- Needed: 12 a year, one for each survey boat.
- It holds up the aft edge of a canvas sunshade over the deck.
- Datum: the middle of the crossbeam's axis, with heights measured in the hoop's own leaning plane.
- Two sockets grip the beam, 600 mm to each side. Each has a 25.8 mm bore from 28 to 75 mm up, and a 6.2 mm cross hole 50 mm up, parallel to the beam.
- The canvas has a sleeve for 25.4 mm tube. With its lashings it takes 960 mm of straight bar, centred, 674 mm up.
- Wind on the canvas: 100 N fore or aft at the bar.
- Salt spray and sun.

Sockets and sleeve both call for 25.4 mm round tube, so what remains is wall, alloy and bends. One bent tube needs no joints at the corners, where the sleeve has to pass when it is threaded on.

The wind puts 50 N on each leg, 599 mm above the socket's mouth. With a 2 mm wall that is 30,000 / 798 mm³ = 38 MPa, low for 6063-T6, which also bends and anodises well.

The corners have a 115 mm radius on the centreline, 4.5 times the diameter, which is gentle for a thin wall. They leave 970 mm of straight bar for the 960 mm that sleeve and lashings take. The legs run down to the sockets' floors, 28 mm from the beam's axis. A 6.2 mm hole through each takes the bolt. For fore-and-aft bending that hole is at mid-depth, where it costs little strength.

CAD program (build123d, mm):

```python
"""Aft hoop."""

from build123d import *

AFT_X = 330
SIDES = (-1, 1)
DOWN = (Align.CENTER, Align.CENTER, Align.MAX)


def frame(origin, z, x=None):
    """A place with its z axis along z and its x axis toward x."""
    z = Vector(z).normalized()
    return Plane(origin, x_dir=Vector(x) - z * z.dot(Vector(x)) if x else None, z_dir=z).location


def drilled(part, holes):
    """The part with holes (place, diameter, depth); each runs down the z axis of its place."""
    with BuildPart() as piece:
        add(part)
        for d, depth in sorted({hole[1:] for hole in holes}):
            with Locations(*[place for place, *size in holes if size == [d, depth]]):
                Cylinder(d / 2, depth, align=DOWN, mode=Mode.SUBTRACT)
    return piece.part


HOOP_D, HOOP_WALL, HOOP_R = 25.4, 2, 115
AFT_HOOP = (AFT_X, 600, 674, 37.5)
SOCKET_W = 34
HOOP_FOOT = 28
HOOP_BOLT = 50
SOCKET_BOLT = (Pos(HOOP_BOLT, 0, SOCKET_W / 2), 6.2, SOCKET_W)


def hoop_holes(half):
    return [(frame((side * (half + HOOP_D / 2), 0, HOOP_BOLT), (side, 0, 0)), SOCKET_BOLT[1], HOOP_D) for side in SIDES]


def hoop(beam, half, reach, lean):
    with BuildPart() as bow:
        with BuildLine(Plane.XZ) as path:
            FilletPolyline((-half, HOOP_FOOT), (-half, reach), (half, reach), (half, HOOP_FOOT), radius=HOOP_R)
        with BuildSketch(Plane.XY.offset(HOOP_FOOT)):
            with Locations((-half, 0)):
                Circle(HOOP_D / 2)
                Circle(HOOP_D / 2 - HOOP_WALL, mode=Mode.SUBTRACT)
        sweep(path=path.line)
    return drilled(bow.part, hoop_holes(half))


result = hoop(*AFT_HOOP)
```
